At each lower corner of a field rover's box frame, a 20 mm square upright leaning 16 degrees outward stands on a 20 mm square horizontal rail, and this part joins the two across their flush outer faces. With the crossing of their centre lines as zero, the rail runs 15 mm outward and well over 100 mm inward, the upright's foot rests on the rail's top face 10 mm up, and both have a 5 mm groove for M5 slot nuts along the middle of that face. When the frame anchors a vehicle hanging on a tether it tries to rack, which puts up to 50 N m on each corner; the ground is dry and dusty, and four are needed a year.

The joint has to resist 50 N m in the plane of two flush faces, so a flat plate does it. Four a year rule out a cast or pressed bracket. I laser-cut it from 3 mm 6061-T6 and tumble the edges.

Four 5.5 mm holes take M5 screws into the grooves. Two lie on the rail, 50 and 5 mm inward of the crossing. Two lie on the upright, 54 mm up and 54 x tan 16 = 15.5 mm out, and 99 mm up and 99 x tan 16 = 28.4 mm out, so that they meet the leaning groove. The moment over the 45 mm between the rail's screws is about 1.1 kN each; on 5 x 3 mm of plate that is 74 MPa, far below the alloy's yield of some 270. The upright's screws are 45 / cos 16 = 47 mm apart, and take about 1.1 kN each as well. Clamped with some 5 kN at a friction of 0.2, a screw grips with 1 kN, so under the full load the joint may slip by some tenths of a millimetre, until the screws bear on their holes and grooves. With its lower screw alone the upright would turn on it, and its foot would have to hold by friction on the rail. That screw holds the foot down with 1 kN at most. Racking pushes some uprights further outward, and that is the weak way: the lean puts the screw 15.5 mm out, 2 mm past the foot's outer edge, so the rail's push on that edge helps to tip the upright, with 2 N m. Against it stand 9 N m from the foot's 0.2 kN of grip 44 mm below the screw, and some 6 N m of twist under the plate: 13 N m at best, a quarter of the load. So one screw does not hold the corner, and the upright has two.

The outline runs 9.5 mm round the holes. Its lower and outer edges therefore stay inside the 20 mm faces, and its corners come out round.

The part in CadQuery (millimetres):

```python
"""Sill gusset. Drawn with x outward along the rail and y up (the frame's y and z); the centre lines cross at x = 119, y = 361."""

from math import radians, tan
import cadquery as cq

CLEAR = {3: 3.4, 4: 4.5, 5: 5.5, 6: 6.6, 8: 9}
KEEL_Z = 361
LEAN = 16
SHOULDER_Y = 119
GUSSET_T = 3


def post_at(foot, z):
    return foot + (z - KEEL_Z) * tan(radians(LEAN))


# screw holes (y, z)
holes = [
    (SHOULDER_Y - 50, KEEL_Z),
    (SHOULDER_Y - 5, KEEL_Z),
    (post_at(SHOULDER_Y, KEEL_Z + 54), KEEL_Z + 54),
    (post_at(SHOULDER_Y, KEEL_Z + 99), KEEL_Z + 99),
]

result = (
    cq.Workplane("XY")
    .polyline(holes)
    .close()
    .offset2D(9.5)
    .pushPoints(holes)
    .circle(CLEAR[5] / 2)
    .extrude(GUSSET_T)
)
```
